- Passes the force of a vertical ball screw to the carriage that it raises.
- Datum: the screw's axis, and the plane on which the nut's flange rests.
- Ball nut: body 40 mm diameter, reaching 75 mm below the flange. The flange rests on top, with four M6 screws on a 51 mm circle at 45°.
- Carriage: an upright face 40 mm in front of the axis, with four M6 screws coming through it, 19 mm each side of the axis, 21 and 39 mm below the flange plane.
- Force: 3900 N up or down at the motor's peak.
- The nut must be able to settle on the screw's line before it is tightened.
- Room: 30 mm to the left of the axis, where a motor mount stands, and 29 mm to the right, up to the ends of a cover's studs, which the bracket passes as it travels.
- 300 a year.

The screw pushes 40 mm away from the carriage's face, so 3900 N also brings a moment of 156 N m. A deep block takes it better than a plate on edge. It is milled from 6061-T6, 56 wide, 75 deep and 60 mm high.

The carriage's screws sit evenly about the middle of that height, so pushing and pulling load them alike. The more distant pair takes 156 000 / (2 x (39 + 21² / 39)) = 1.6 kN each, little for M6.

The bore is 40.5 mm for the 40 mm nut. That quarter of a millimetre all round lets the nut find its place before its flange is clamped. It leaves 7.7 mm of wall at the sides, and 2 mm to spare beside the motor mount. On the right the block passes the cover's studs with only 1 mm to spare.

Threads are 17 mm deep under the flange and 14 mm in the front face, both more than two diameters, since they are in aluminium.

The model, in build123d:

```python
"""Lift nut bracket. The ball screw's axis is at x = 70, y = -160; the nut's flange rests on z = 45, and the carriage lies toward +y."""

from math import cos, radians, sin, tan
from build123d import *

def grid(us, vs):
    return [(u, v) for u in us for v in vs]


def ring(circle, count, start=0, at=(0, 0)):
    turns = [radians(start + 360 * k / count) for k in range(count)]
    return [(at[0] + circle / 2 * cos(a), at[1] + circle / 2 * sin(a)) for a in turns]


PITCH = {3: 0.5, 4: 0.7, 5: 0.8, 6: 1, 8: 1.25, 10: 1.5, 12: 1.75, 16: 2, 20: 2.5}
DRILL_POINT = 118
LIFT_SCREW_AT = (70, -160)
CARRIAGE_Y = (-120, -100)
NUT_BRACKET_X, NUT_BRACKET_Y, NUT_BRACKET_Z = (42, 98), (-195, CARRIAGE_Y[0]), (-15, 45)
NUT_BRACKET_SCREWS, LIFT_NUT_SCREWS = grid((51, 89), (6, 24)), ring(51, 4, 45, LIFT_SCREW_AT)
CUT = Mode.SUBTRACT
AXES = {"x": Vector(1, 0, 0), "y": Vector(0, 1, 0), "z": Vector(0, 0, 1)}


def on(side, level, pattern=((0, 0),), frame=Location()):
    """Places on the face that looks toward side ("+z", "-x"); the pattern gives the two other coordinates."""
    out = AXES[side[1]] * (1 if side[0] == "+" else -1)
    across = AXES["x"] if side[1] == "z" else AXES["z"].cross(out)
    spots = [{"x": (level, u, v), "y": (u, level, v), "z": (u, v, level)}[side[1]] for u, v in pattern]
    return [frame * Plane(spot, across, out).location for spot in spots]


def outline(points):
    """A sketch through the points; a third number rounds that corner."""
    flat = [p[:2] for p in points]
    clockwise = sum((b[0] - a[0]) * (b[1] + a[1]) for a, b in zip(flat, flat[1:] + flat[:1])) > 0
    with BuildSketch() as sketch:
        Polygon(*(flat[::-1] if clockwise else flat), align=None)
        for u, v, r in (p for p in points if len(p) == 3):
            fillet(sketch.vertices().sort_by_distance((u, v, 0))[0], r)
    return sketch.sketch


def rectangle(u, v, r=0):
    return outline([(*p, r) if r else p for p in ((u[0], v[0]), (u[1], v[0]), (u[1], v[1]), (u[0], v[1]))])


def prism(axis, span, sketch, mode=Mode.ADD):
    """Extrudes the sketch along an axis, over the span."""
    plane = {"x": Plane.YZ, "y": Plane.XZ, "z": Plane.XY}[axis]
    extrude(Pos(AXES[axis] * min(span)) * (plane * sketch), abs(span[1] - span[0]), dir=AXES[axis], mode=mode)


def turned(profile, places=(Location(),), mode=Mode.ADD):
    """Revolves a profile of (diameter, height) points about z, at each place; a third number rounds that corner."""
    face = (Plane.XZ * outline([(d / 2, *rest) for d, *rest in profile])).face()
    with Locations(*places):
        add(Solid.revolve(face, 360, Axis.Z), mode=mode)


def rod(d, z, places=(Location(),), mode=Mode.ADD, bore=0):
    turned([(bore, z[0]), (d, z[0]), (d, z[1]), (bore, z[1])], places, mode)


def point(d):
    return d / 2 / tan(radians(DRILL_POINT / 2))


def holes(places, d, depth):
    rod(d, (-depth, 0), places, CUT)


def tapped(places, size, depth):
    """Blind threads, drilled three pitches deeper."""
    core, drilled = round(size - PITCH[size] + 0.01, 1), depth + 3 * PITCH[size]
    turned([(0, 0), (size, 0), (size, -depth), (core, -depth), (core, -drilled), (0, -drilled - point(core))], places, CUT)


low, high = NUT_BRACKET_Z
with BuildPart() as bracket:
    prism("z", NUT_BRACKET_Z, rectangle(NUT_BRACKET_X, NUT_BRACKET_Y, 2))
    holes(on("+z", high, [LIFT_SCREW_AT]), 40.5, high - low)  # the nut finds its place before its screws are tightened
    tapped(on("+z", high, LIFT_NUT_SCREWS), 6, 17)
    tapped(on("+y", NUT_BRACKET_Y[1], NUT_BRACKET_SCREWS), 6, 14)

result = bracket.part
```
